- Ends the upward travel of a lifting slide, and on one side is also what the upper limit sensor detects.
- Datum: x from the column's middle, depth forward from the carriage plate's front face, height downward from that plate's top edge.
- Carriage plate: 10 thick, with clear holes for M5 at x = ±50.5, 6.15 down.
- The slide's bearing blocks must stop with their upper ends 12.3 down. Those ends cover x = 14.5 to 47.5 and depths of 4.3 to 27.5. Each block's rail reaches out to x = 38.5.
- Sensor: 8 across, 2 mm range on all metals. It travels with the slide at x = -50.5, its face at a depth of 13, and ends 8 down.
- With the slide at its lowest, a plate comes to 2 above the top edge.
- The lift pushes with up to 700 N. 300 a year.

Two duties set the size. The block's end must strike metal, and the sensor must see it.

A depth of 12 puts the face 1 mm from the sensor, half its range. The screw's thread opens in that face, in front of part of the sensor, and leaves it less metal to see; that it stays switched at the top is to be tested. With 15 of width centred on the hole, the stop reaches in to x = 43, which is 4.5 clear of the rail and overlaps the bearing block by 4.5 x 7.7 mm. If one stop takes all 700 N, that contact carries 20 MPa; with both touching it is half. The patch is small and lies on the end cap of a bearing block, which is usually plastic, so a hit at full force is to be tested. Behind a sensor it should be rare.

Its height is 12.3, from the stopping point to flush with the plate's top edge, under the plate that comes down. One M5 x 20 screw from behind enters a through thread and ends 2 mm inside the face; an M5 x 25 would stand out 3 mm and hit the sensor. 700 N across the screw is 49 MPa in shear. It must be tight, since the load acts 5 mm to one side. Aluminium flat bar, sawn and tapped, is enough.

CAD program (build123d, mm):

```python
"""Top stop. x runs from its own middle, y rearward, z up; the carriage plate's front face is at y = -55.5 and its top edge at z = 375."""

from typing import NamedTuple
from build123d import *

LIFT_UP = 80
GUIDE_H = 24
BLOCK_L = 61.4
RAIL_CUT, BLOCK_CUT = 1, 0.5  # depths of seats in other parts; here they only help to place the carriage plate
CHANNEL_Y = (8, 70)
FRONT_SEAT = CHANNEL_Y[0] + RAIL_CUT
ANGLE_T = 8
WEB_Y = FRONT_SEAT - GUIDE_H + BLOCK_CUT - ANGLE_T
WEB_SEAT = WEB_Y + RAIL_CUT
PLATE_T = 10
BACK_Z = (80, 375)
BACK_REAR = WEB_SEAT - GUIDE_H
BACK_FRONT = BACK_REAR - PLATE_T
LIFT_BLOCK_ZS = (189, 252)
STOP_W = 15
STOP_DEPTH = 12
TOP_STOP_Z = LIFT_BLOCK_ZS[1] + BLOCK_L / 2 + LIFT_UP
FRONT = (0, -1, 0)
THREAD_PITCH = {3: 0.5, 4: 0.7, 5: 0.8, 6: 1, 8: 1.25, 10: 1.5}
CLEARANCE = {3: 3.4, 4: 4.5, 5: 5.5, 6: 6.6, 8: 9}
SUNK_HEAD = 2.24  # ISO 10642 head, in thread diameters


class Holes(NamedTuple):
    """A row of like holes, each from its mouth along one direction."""
    points: list
    along: tuple
    d: float
    depth: float
    kind: str  # plain, sunk, reamed, tapped (through) or blind (tapped)
    fine: float = 0  # the pitch of a fine thread


def tapped(points, along, size, depth, fine=0):
    return Holes(list(points), along, size, depth, "tapped", fine)


def facing(point, out, x_dir=None):
    return Plane(origin=point, x_dir=x_dir, z_dir=out).location


def drill(*rows):
    for row in rows:
        r = row.d / 2
        if row.kind == "sunk":
            bore, head = CLEARANCE[row.d] / 2, SUNK_HEAD * r
            wall = [(head, 0), (bore, bore - head), (bore, -row.depth), (0, -row.depth)]
        elif row.kind == "blind":
            pitch = THREAD_PITCH[row.d]
            core, floor = r - pitch / 2, -row.depth - 3 * pitch
            wall = [(r, 0), (r, -row.depth), (core, -row.depth), (core, floor), (0, floor - 0.6 * core)]
        elif row.kind == "reamed":
            wall = [(r, 0), (r, -row.depth - 1), (0, -row.depth - 1 - 0.6 * r)]
        else:
            wall = [(r, 0), (r, -row.depth), (0, -row.depth)]
        cutter = Solid.revolve(Face(Wire.make_polygon([(u, 0, v) for u, v in [(0, 0), *wall]])), 360, Axis.Z)
        with Locations(*[facing(p, -Vector(row.along)) for p in row.points]):
            add(cutter, mode=Mode.SUBTRACT)


def block(xs, ys, zs, mode=Mode.ADD):
    with Locations((min(xs), min(ys), min(zs))):
        Box(abs(xs[1] - xs[0]), abs(ys[1] - ys[0]), abs(zs[1] - zs[0]), align=Align.MIN, mode=mode)


TOP_STOP_MID = (TOP_STOP_Z + BACK_Z[1]) / 2
TOP_STOP_HOLES = [tapped([(0, BACK_FRONT, TOP_STOP_MID)], FRONT, 5, STOP_DEPTH)]

with BuildPart() as part:
    block((-STOP_W / 2, STOP_W / 2), (BACK_FRONT - STOP_DEPTH, BACK_FRONT), (TOP_STOP_Z, BACK_Z[1]))
    drill(*TOP_STOP_HOLES)

result = part.part
```
